Under the drone's 80 L pesticide tank hangs a small outlet bowl that is taken off by hand to clean its strainer. Design what holds it up. The bowl must be free to turn until it is tightened, so that its hose ports can be aimed.

Zero is the lower end of the tank's spout. The spout has an outside thread, M52 × 2, for 10 mm upward, then 5 mm of relief, then a 56 mm flange. The bowl's rim is 49 mm across and presses up against the spout's end; the rim's underside is 5.6 mm below zero. Below it the port bosses reach out to a 42.1 mm circle, and your part has to pass over them from beneath. Bosses and hose fittings start 10.8 mm below zero.

Liquid pressure is only about 4 kPa. Gloves are wet and slippery. Yearly need: 1,000.

A union nut does this: a thread above, and an inward lip below that lifts the bowl's rim without turning it.

The lip's hole has to clear 42.1 mm and still catch a 49 mm rim. At 43.6 mm it passes the ports and leaves 2.7 mm of overlap all round. The lip is 4 mm thick, so it ends 9.6 mm below zero, clear of the hose fittings.

The nut is 19.6 mm tall and covers the whole spout thread. About 3 mm of wall stands outside the thread, and twelve ribs out to 63 mm give a wet glove its hold.

I mould it in PP with 30% glass, which resists the chemicals and creeps less under the thread's pull than plain PP. The bore is moulded smooth with slight draft, and the thread is cut on a lathe afterwards. At 1,000 a year that costs less than a mould with an unscrewing core.

CAD program (CadQuery, mm):

```python
"""Outlet nut."""

import math
import cadquery as cq


def tan(degrees):
    return math.tan(math.radians(degrees))


MOULD_DRAFT = 0.6
SPOUT_D = 52
SPOUT_END = 129
SPOUT_THREAD = 10
SPOUT_PITCH = 2
OUTLET_RIM = 4
UNION_R, UNION_HOLE, UNION_LIP, GRIP_WALL, GRIP_RIBS = 31.5, 43.6, 4, 4.1, 12  # the union nut and its ribbed wall
SEAL_T, SQUEEZED = 2, 0.8  # flat rubber seals, and the share of their thickness that is left when they are tight

THREAD_DEPTH, RELIEF = 0.54, 0.2  # of an inside thread, as a share of its pitch; its relief is so much deeper

OUTLET_SEAT = SPOUT_END - SQUEEZED * SEAL_T
OUTLET_SHOULDER = OUTLET_SEAT - OUTLET_RIM
UNION_FOOT, UNION_TOP = OUTLET_SHOULDER - UNION_LIP, SPOUT_END + SPOUT_THREAD


def turned(profile):
    """Revolves corners (radius, z) about the z axis."""
    return cq.Workplane("XZ").polyline(profile).close().revolve(360, (0, 0, 0), (0, 1, 0))


def ribbed_grip():
    """The drafted wall round a thread, with ribs for the hand; it is closed at its end."""
    r = SPOUT_D / 2 - THREAD_DEPTH * SPOUT_PITCH + GRIP_WALL
    grip = turned([
        (0, UNION_TOP),
        (r + (UNION_TOP - UNION_FOOT) * tan(MOULD_DRAFT), UNION_TOP),
        (r, UNION_FOOT),
        (0, UNION_FOOT),
    ]).faces("<Z").edges().fillet(2)

    section = cq.Sketch().rect(UNION_R - (r - 2), 3).vertices().fillet(1)
    rib = (
        cq.Workplane(cq.Plane(((r - 2 + UNION_R) / 2, 0, UNION_TOP), (1, 0, 0), (0, 0, -1)))
        .placeSketch(section)
        .extrude(UNION_TOP - UNION_FOOT - 2.5, taper=MOULD_DRAFT)
    )
    for k in range(GRIP_RIBS):
        grip = grip.union(rib.rotate((0, 0, 0), (0, 0, 1), 360 * k / GRIP_RIBS))
    return grip


def make_outlet_nut():
    """Clamps the outlet's rim to the spout, whichever way its ports point. z is up, and the spout's lower end, the brief's zero, is at z = 129."""
    thread_r, hole_r = SPOUT_D / 2, (UNION_HOLE + 0.1) / 2
    relief_top = OUTLET_SHOULDER + 2 * SPOUT_PITCH
    bore = turned([
        (0, UNION_TOP),
        (thread_r, UNION_TOP),
        (thread_r, relief_top),
        (thread_r + RELIEF, relief_top),
        (thread_r + RELIEF, OUTLET_SHOULDER),
        (hole_r, OUTLET_SHOULDER),
        (hole_r - UNION_LIP * tan(MOULD_DRAFT), UNION_FOOT),
        (0, UNION_FOOT),
    ])
    return ribbed_grip().cut(bore)


result = make_outlet_nut()
```
